On a camera drone, three motor wires run along each face of every arm, between the upper and lower propellers. They need a cover that keeps them in place and out of the wash.

- The arm is a flat aluminium bar, 16 mm wide and 10 mm thick, with 9.5 mm holes along its centreline. Its upper and lower faces each get a cover, at the same place.
- The wires are 2.3 mm in diameter and lie side by side at 2.5 mm pitch, centred on the face. Their tops are up to 2.7 mm above it.
- Cover at least 60 mm of the arm, and at most 70, so that the wires can bend at both ends.
- No screws into the arm, and nothing that can rattle loose.
- Outdoors, -10 to 45 °C, drizzle.
- 480 a year.

The cover has to locate itself on a plain bar and stay there without screws, so I glue it. It is 65 mm long and printed in PA12, which needs no mould and takes thin walls.

Three wires at 2.5 mm pitch are 7.3 mm wide. The channel is 8.2 mm wide and 3.2 mm high, which leaves 0.5 mm over the wires. Its roof is 1.1 mm thick. On each side of the channel a flat about 4 mm wide sits on the arm and takes the adhesive; the arm's holes reach only 0.65 mm under it.

A lip 1 mm deep and 0.9 mm thick hangs over each edge of the arm with 0.2 mm of play. The lips centre the cover while the glue sets. Two covers use only 2 mm of the 10 mm edge, so they never meet. The sides slope from the full 18.2 mm width to a 10 mm flat on top, 4.3 mm above the arm, so the wash meets a low, tapered section.

CAD program (CadQuery, mm):

```python
"""Wire cover."""

import cadquery as cq

ARM_W = 16
COVER_L = 65
COVER_H = 4.3
COVER_LIP = 1
COVER_WALL = 0.9
COVER_TOP = 10
CHANNEL_W, CHANNEL_H = 8.2, 3.2


def about_y(half):
    return half + [(-x, *rest) for x, *rest in reversed(half)]


half = ARM_W / 2 + 0.2
arm = cq.Workplane("XY").box(COVER_L, 2 * half, COVER_LIP).translate((0, 0, -COVER_LIP / 2))
channel = cq.Workplane("XY").box(COVER_L, CHANNEL_W, 2 * CHANNEL_H).edges("|X").fillet(1)

cover = (
    cq.Workplane("YZ")
    .polyline(about_y([(half + COVER_WALL, -COVER_LIP), (half + COVER_WALL, 1), (COVER_TOP / 2, COVER_H)]))
    .close()
    .extrude(COVER_L / 2, both=True)
    .cut(arm)
    .cut(channel)
)

result = cover
```
